- Carries the idler wheel of a toothed-belt drive and is shifted to tension the belt.
- Datum: the front face of a 10 mm aluminium plate, at the middle of its slot. The slot is 12.3 mm wide and 18.3 mm long, in the direction of the belt.
- In front: a wheel 15 mm wide on two 8 x 16 x 5 bearings, one flush with each face. The wheel's rear face runs 2.5 mm in front of the datum.
- Behind: a hardened washer, 4 mm thick with an 8.4 mm bore, bridges the slot under an M8 nut 6.8 mm high.
- An M4 tensioning screw comes in along the slot, at half the plate's thickness.
- Load: 300 N from both belt runs, at the middle of the wheel.
- 100 a year, under a cover whose inside is 19.5 mm in front of the datum.

The belt pulls 7.5 mm in front of the bearing seat's root. That is 300 x 7.5 = 2,250 N mm, or 45 MPa in an 8 mm seat, so free-cutting steel will do and the piece is turned.

A 24 mm collar bridges the slot with almost 6 mm of bearing on each side. A small 10 mm step in front of it meets the bearing's inner ring and keeps the wheel off the collar. The ring is 10.6 mm across, so the step ends 0.3 mm inside its edge. An 11 mm step would overhang the turning seal by 0.2 mm all round and clear it only by as much as the seal lies back. A circlip groove holds the wheel at the other end, and the axle stops 19.3 mm out, 0.2 mm short of the cover.

Inside the slot the shank is 12 mm thick, so the M4 cross thread leaves 4 mm of steel on either side and stays clear of the M8 thread behind. The thick part stops 1 mm short of the plate's rear face. The nut therefore clamps the plate and not the shank's shoulder.

The part in FreeCAD (millimetres):

```python
"""Idler axle. Its collar bridges the idler plate's slot at z = 0; the tension screw crosses the thick shank, clear of the M8 thread."""

import FreeCAD as App
import Part
from FreeCAD import Vector

LEFT = Vector(-1, 0, 0)

LEAD_IN = 0.4  # chamfer at the mouth of a fit
B_688_BORE = 8
CORE_Y = -40
END_PLATE_Y = (CORE_Y, -30)
IDLER_W, AXLE_COLLAR, AXLE_COLLAR_D, AXLE_SHANK_D, AXLE_WASHER_T = 15, 2.5, 24, 12, 4


def turn(profile):
    """Revolves a profile of radii and heights about z."""
    points = [Vector(x, 0, z) for x, z in profile]
    section = Part.Face(Part.makePolygon(points + points[:1]))
    return section.revolve(Vector(0, 0, 0), Vector(0, 0, 1), 360)


r, seat, plate, c = B_688_BORE / 2, AXLE_COLLAR + IDLER_W, END_PLATE_Y[1] - CORE_Y, LEAD_IN
thick, collar, face, tip = AXLE_SHANK_D / 2, AXLE_COLLAR_D / 2, AXLE_COLLAR - 0.5, -plate - AXLE_WASHER_T - 9
axle = turn([(0, tip), (r - 0.8, tip), (r, tip + 0.8), (r, 1 - plate), (thick - c, 1 - plate), (thick, 1 + c - plate), (thick, 0), (collar, 0),
             (collar, face), (5, face), (5, AXLE_COLLAR), (r, AXLE_COLLAR), (r, seat),  # the step meets the bearing's inner ring alone
             (3.8, seat), (3.8, seat + 0.9), (r, seat + 0.9), (r, seat + 1.8 - c), (r - c, seat + 1.8), (0, seat + 1.8)])  # DIN 471 groove
axle = axle.cut(Part.makeCylinder(4 / 2, AXLE_SHANK_D + 2, Vector(thick + 1, 0, -plate / 2), LEFT))

result = axle
Part.show(result)
```
